- An incubator's air box, often cold and damp inside, hangs above a compressor. This part lags the box's floor, so that little heat passes and water doesn't condense and drip.
- The floor is 504 mm wide. Its rear edge is the datum for depth.
- Pads 6 mm thick cover the box's ends and come down to floor level.
- A 9.5 mm drain tube, already welded in, leaves the floor at mid-width, 60 mm forward of the datum. It then turns to the rear; the top of that run is 48 mm below the floor.
- At the front, 97 mm from the datum, a flange turns down from the floor. Screw tips project from it to 92 mm from the datum; the screws' nuts begin 5 mm below the floor.
- Inside the box it is 5 to 60 °C, in the room 20 to 25 °C.
- The part is fitted from the rear. 400 a year.

The drain tube is in place first and bends to the rear, so a pad with a closed hole would have to be worked along it and round its bend. This pad has a hole with a slit to its front edge instead. It slides in from behind, above the tube's level run, with its rear edge held a little low; the tube spreads the slit until it stands in the hole. Then the slit's lips are glued together and the pad is pressed up and glued to the floor. The hole is 9 mm wide, 0.5 mm less than the tube, so the foam closes round it. An open slot 14 mm wide would pass the tube more easily, but it would bare 14 × 32 mm of cold sheet ahead of the tube and about 2 mm round it, where water would condense and drip.

The pad is 10 mm foam, made of two 5 mm layers glued together. Each is cut with a steel-rule die, which makes outline, hole and slit in one stroke. With 60 °C inside and 20 °C outside the pad passes at most 0.04 × 40 × (0.046 / 0.010 + 0.0036 / 0.005) = 8.5 W; the second term is the thin lip along its front.

Its length of 516 mm is the floor plus both end pads, so it closes the lower corners. The lower layer is 90 mm deep and stops 2 mm short of the screw tips, which would otherwise dig into the foam. If the upper layer stopped there too, 7 mm of cold sheet would stay bare along the front. So it runs on as a lip, 97 mm deep in all, and meets the flange; at 5 mm thick it passes above the nuts.

The foam leaves none of the floor bare. With 5 °C inside, 25 °C in the room and 8 W/m²K between air and foam, the pad's underside is at 25 − 20 × 0.125 / (0.250 + 0.125) = 18 °C and the lip's at 25 − 20 × 0.125 / (0.125 + 0.125) = 15 °C. So the lip stays dry up to about 54% humidity in the room and the rest up to about 66%; in damper air water can still condense on them.

The part in CadQuery (millimetres):

```python
"""Floor insulation.

The origin is at mid-width and mid-depth of the pad's underside, 45 mm forward of the
floor's rear edge; +Y points to the front. AIR_BACK (the floor's rear edge) and DRAIN_Y
(the drain tube) are measured from the cabinet's rear face.
"""

import cadquery as cq

AIR_HALF = 252
AIR_BACK = 100
FOAM_T, END_FOAM_T, FOAM_DEEP = 10, 6, 90
LIP_T, LIP_DEEP = 5, 7  # the upper layer runs on above the nuts to the flange
DRAIN_Y = 160
DRAIN_HOLE = 9  # grips the 9.5 mm tube
SLIT_W = 0.2  # a plain cut that closes behind the tube; it has a width only in the model

result = (
    cq.Workplane("XY")
    .box(2 * (AIR_HALF + END_FOAM_T), FOAM_DEEP, FOAM_T, centered=(True, True, False))
    .union(
        cq.Workplane("XY", origin=(0, FOAM_DEEP / 2, FOAM_T - LIP_T))
        .box(2 * (AIR_HALF + END_FOAM_T), LIP_DEEP, LIP_T, centered=(True, False, False))
    )
    .pushPoints([(0, DRAIN_Y - AIR_BACK - FOAM_DEEP / 2)])
    .circle(DRAIN_HOLE / 2)
    .cutBlind(FOAM_T)
    .pushPoints([(0, FOAM_DEEP / 2 + LIP_DEEP)])
    .rect(SLIT_W, 2 * (AIR_BACK + FOAM_DEEP + LIP_DEEP - DRAIN_Y))
    .cutBlind(FOAM_T)
)
```
